- Hinge pin between a camera crane's dolly and its hand tow bar. The bar swings up and down on it.
- Fork on the dolly: two 10 mm lugs, 37 mm apart, 57 mm over their outer faces, with 20.5 mm holes in line.
- Tow bar end: 36 mm round bar between the lugs, cross-drilled 20.3 mm.
- Retention at one end: an M10 × 25 bolt, set with threadlocker, through a washer 28 mm across and 4 mm thick, against the lug's outer face.
- Worst load: the bar meets a stop 45 mm from the pin. Someone lifting with 200 N at the handle, 1,300 mm out, puts about 5.6 kN on the pin.
- It must come out with one spanner.
- Used outdoors in dry weather; 24 a year.

The lifting load decides this pin, not the towing pull. The lugs' centres are 47 mm apart and the bar end is 36 mm wide, so the pin bends with 5.6 kN × (2 × 47 − 36) / 8 = 41 N m, or 52 N/mm² in a 20 mm shank. Shear is only 12 N/mm², even where the M10 thread hollows the pin.

A 20 mm shank fits both the lugs and the bar end with clearance. It is 58 mm long, 1 mm more than the fork, so that the washer closes on the pin's end and leaves the fork free. Flush with the fork it would be too short: plate, welds and paint can bring the fork over 57 mm, and the bolt would then squeeze the lugs toward the bar end, which has only 1 mm of room. A 30 × 5 mm head stops the other side.

The thread is 24 mm deep; the bolt uses 21 mm of it after the washer. One bolt holds the pin, and one spanner frees it once the lug has a stop: the head has a flat 12 mm from the axis, which rests against that stop. With a round head, or without the stop, the pin could turn with the bolt. The lug has no stop yet, so it is asked of the lug's designer: a 6 mm square bar, 20 mm long, on the outer face of the lug on that side, with its near face 12.5 mm from the hole's centre. It is welded on its far side and ends only, as a weld on the near face would foul the head.

It is turned from C45 in one piece with its head, then the flat is milled, and the pin is zinc plated for outdoor use. The ends are chamfered 0.5 mm so that the pin finds three holes in a row.

The part in OpenSCAD (millimetres):

```openscad
// Tow pin.

$fn = 96;

PITCH = 1.5;  // M10
LUG_T = 10;
TILLER_W = 37;
TOW_PIN_D = 20;

TOW_FORK_W = TILLER_W + 2 * LUG_T;
TOW_PIN_LENGTH = TOW_FORK_W + 1;  // the washer closes on the pin's end, and leaves the fork free
TOW_PIN_FLAT = 12;  // from the axis; a stop on the lug keeps the pin from turning with its bolt

HEAD_D = 30;
HEAD_T = 5;
edge = 0.5;
eps = 0.01;

// A turned length from z = 0 up, with its outer corners chamfered by edge.
module half_section() {
    r = TOW_PIN_D / 2;
    head_r = HEAD_D / 2;
    polygon([
        [0, -TOW_PIN_LENGTH],
        [r - edge, -TOW_PIN_LENGTH],
        [r, -TOW_PIN_LENGTH + edge],
        [r, 0],
        [head_r - edge, 0],
        [head_r, edge],
        [head_r, HEAD_T - edge],
        [head_r - edge, HEAD_T],
        [0, HEAD_T]
    ]);
}

// A hole that sinks upwards from z = 0.
module hole(d, depth) {
    translate([0, 0, -eps])
        cylinder(d = d, h = depth + eps);
}

// Tapped hole, and the core hole that runs on under the thread.
module thread(d, depth) {
    hole(d, depth);
    hole(d - PITCH, depth + ceil(2.5 * PITCH));
}

difference() {
    rotate_extrude()
        half_section();
    translate([TOW_PIN_FLAT, -20, -10])
        cube([10, 40, 20]);
    translate([0, 0, -TOW_PIN_LENGTH])
        thread(10, 24);
}
```
